- Job: carries the pressure hull, grabber, keel and ballast of an underwater vehicle, and ties its two side plates together.
- Datum: underside z = 0, x forward from the side plates' mid-length, y to port.
- Side plates: 590 long, inner faces at y = ±265. Each has M6 screws at x = -257, 0, 257 and 5 mm dowels at x = ±225, all at z = 7.5.
- M6 bolts from above or below: keel (-240, -65, 140; 0); hull cradles (-145, 55; ±55); grabber clamps (20, 270; -153, -97); ballast (-95, 200; 243), (-265; ±70), (-168, -100, -32; ±177).
- Camera at x = 168, z = 160 must see 80° down.
- Load: 30 kg of equipment at 2 g, 590 N.
- Sea water; must drain when lifted.
- 15 a year.

The floor must span 530 mm, hold many bolts and add no weight in water. I rout it from 15 mm HDPE sheet, which just floats and needs no coating; that thickness also centres the side screws.

The camera's 80° line meets the top face at x = 168 + 145/tan 80° = 194. A bay 170 wide, cut back to x = 186, leaves it clear.

Six windows drain the plate, set between the bolt rows. Along the weakest line, through windows and bolt holes, about 320 mm of plate remains. Hull and keel bear near mid-span, so I put the whole load there: the bending moment is at most 590 × 0.53/4 = 78 N m, which gives 6.5 MPa, about a quarter of HDPE's yield stress of some 25 MPa.

Threads cut in the edge would pull out. Each side screw therefore enters a 6.6 mm edge hole and meets a barrel nut in a 10 mm pocket at y = ±245. The pockets stop 13.5 deep, so that their floors set a 12 mm nut level with its screw. The dowel holes are 5.3 mm, an easy fit for assembly.

The part in CadQuery (millimetres):

```python
"""Floor."""

import cadquery as cq

SIDES = (-1, 1)  # starboard, port
CLEAR = {2: 2.4, 2.5: 2.9, 3: 3.4, 4: 4.5, 5: 5.5, 6: 6.6}

WIDTH = 560
PLATE = 15
INSIDE = WIDTH / 2 - PLATE
FLOOR_BOLTS = (-257, 0, 257)
BARREL_Y, BARREL_D, BARREL_L = INSIDE - 20, 10, 12
DOWEL_D = 5
DOWEL_L = 16
DOWEL_SEAT = 8
FLOOR_DOWELS = (-225, 225)
STERN, BOW = -285, 288
KEEL_FRONT = 186
KEEL_BOLTS = (-240, -65, 140)
WEIGHT_Y = 243
HUNG_WEIGHTS = [(-95, WEIGHT_Y), (200, WEIGHT_Y)]
STERN_STATIONS = [(-265, s * 70) for s in SIDES]  # on top of the floor, the port one spare for trimming
SIDE_WEIGHTS = [(-100 + 68 * k, s * 177) for k in (-1, 0, 1) for s in SIDES]  # on top of the floor
CRADLE_X = (-145, 55)
CRADLE_BOLT_Y = 55
GRABBER_Y = -125
CLAMP_X = (20, 270)
CLAMP_BOLT = 28
FLOOR_OUTLINE = [
    (STERN, INSIDE), (BOW, INSIDE), (BOW, 85), (KEEL_FRONT, 85),
    (KEEL_FRONT, -85), (BOW, -85), (BOW, -INSIDE), (STERN, -INSIDE),
]
FLOOR_WINDOWS = [(-243, -170, 50, 155), (-120, -15, 50, 155), (90, 150, 135, 220)]  # x0, x1, y0, y1 on each side
CRADLE_BOLTS = [(x, s * CRADLE_BOLT_Y) for x in CRADLE_X for s in SIDES]
CLAMP_BOLTS = [(x, GRABBER_Y + s * CLAMP_BOLT) for x in CLAMP_X for s in SIDES]


def barrel_holes(xs):
    """Pockets that take the barrel nuts with a push, and whose floors set them level with their screws."""
    return (
        cq.Workplane("XY", origin=(0, 0, PLATE))
        .pushPoints([(x, s * BARREL_Y) for x in xs for s in SIDES])
        .circle(BARREL_D / 2)
        .extrude(-(PLATE + BARREL_L) / 2)
    )


def edge_holes(xs, d=CLEAR[6], depth=29):
    """Blind holes in from both long edges, each ending in the drill's point."""
    pair = (
        cq.Workplane("XY")
        .polyline([(0, INSIDE), (d / 2, INSIDE), (d / 2, INSIDE - depth), (0, INSIDE - depth - 0.3 * d)])
        .close()
        .revolve(360, (0, 0), (0, 1))
        .mirror("XZ", union=True)
        .val()
    )
    return (
        cq.Workplane("XY", origin=(0, 0, PLATE / 2))
        .pushPoints([(x, 0) for x in xs])
        .eachpoint(lambda loc: pair.moved(loc))
    )


part = cq.Workplane("XY").polyline(FLOOR_OUTLINE).close().extrude(PLATE)
part = part.edges("|Z").filter(lambda e: abs(e.Center().x - KEEL_FRONT) < 1).fillet(80)
part = part.edges("|Z").filter(lambda e: e.Center().x > BOW - 1 and abs(e.Center().y) < INSIDE - 1).fillet(12)
part = part.edges("|Z").filter(lambda e: abs(e.Center().y) > INSIDE - 1).fillet(3)

for x0, x1, y0, y1 in FLOOR_WINDOWS:
    part = part.cut(
        cq.Workplane("XY")
        .pushPoints([((x0 + x1) / 2, s * (y0 + y1) / 2) for s in SIDES])
        .rect(x1 - x0, y1 - y0)
        .extrude(PLATE)
        .edges("|Z")
        .fillet(20)
    )

part = (
    part.faces(">Z")
    .workplane(origin=(0, 0, PLATE))
    .pushPoints([(x, 0) for x in KEEL_BOLTS] + HUNG_WEIGHTS + STERN_STATIONS + SIDE_WEIGHTS + CRADLE_BOLTS + CLAMP_BOLTS)
    .hole(CLEAR[6])
)
part = part.cut(barrel_holes(FLOOR_BOLTS))
part = part.cut(edge_holes(FLOOR_BOLTS))
part = part.cut(edge_holes(FLOOR_DOWELS, DOWEL_D + 0.3, DOWEL_L - DOWEL_SEAT + 2))

result = part
```
